Design the middle of a 60 mm robot wheel, 8,000 a year. It holds two sheet plates, each 1 mm thick, with their inner faces 28 mm apart, and the plates carry the wheel's rollers between them. Each plate has a 15 mm bore, three 3.2 mm holes on a 22 mm circle, and one 3.05 mm hole for a 3 mm dowel, 12 mm from the axis and opposite one of the three. The plates must stay centred and in line with each other, or the rollers bind. A drive flange clamps against one plate with three long M3 bolts through everything, and its pilot, 11.95 mm across, reaches 3 mm in from that plate's outer face. The rollers leave a space 37 mm across round the axis. Up to 0.4 N m and 22 N pass through.

The plates need three things from this part: a fixed distance, a common centre and a common angle. A solid spacer, turned from 6061 bar, 30 mm across and 28 mm long, gives the first and stays 3.5 mm clear of the rollers.

A spigot on each end, 14.95 mm across, centres its plate. It is 0.9 mm high, just less than the plate's thickness, so the bolts clamp the plate and not the spigot.

For the angle, one 3 mm hole to H7 runs right through, 12 mm from the axis, and the dowel pressed into it catches both plates. With three bolts alone a plate could go on a third of a turn out. The dowel hole is chamfered at one end to start the dowel.

The 12 mm bore takes the drive flange's pilot and saves weight. The bolt holes are 3.4 mm, since the bolts needn't locate anything.

The part in CadQuery (millimetres):

```python
"""Wheel core."""

import cadquery as cq

M3_CLEAR = 3.4
CORE_D, CORE_L = 30, 28
CORE_BORE, SPIGOT_D, SPIGOT_H = 12, 14.95, 0.9
BOLTS = 3
BOLT_CIRCLE = 22
DOWEL_AT, DOWEL_D = -12, 3  # one ISO 2338 dowel through the core clocks both plates, and lets them on one way only
LEAD_IN = 0.3

spigot = cq.Workplane("XY").cylinder(CORE_L + 2 * SPIGOT_H, SPIGOT_D / 2)  # centres the plates

core = (
    cq.Workplane("XY")
    .cylinder(CORE_L, CORE_D / 2)
    .edges("%CIRCLE")
    .chamfer(LEAD_IN)
    .union(spigot)
    .faces(">Z")
    .workplane(origin=(0, 0, 0))
    .hole(CORE_BORE)
    .edges("<Z or >Z")
    .chamfer(LEAD_IN)
    .faces(">Z")
    .workplane(origin=(0, 0, 0))
    .polarArray(BOLT_CIRCLE / 2, 0, 360, BOLTS)
    .hole(M3_CLEAR)
    .faces(">Z")
    .workplane(offset=-SPIGOT_H, origin=(0, 0, 0))
    .pushPoints([(DOWEL_AT, 0)])
    .cskHole(DOWEL_D, DOWEL_D + 2 * LEAD_IN, 90)  # H7
)

result = core
```
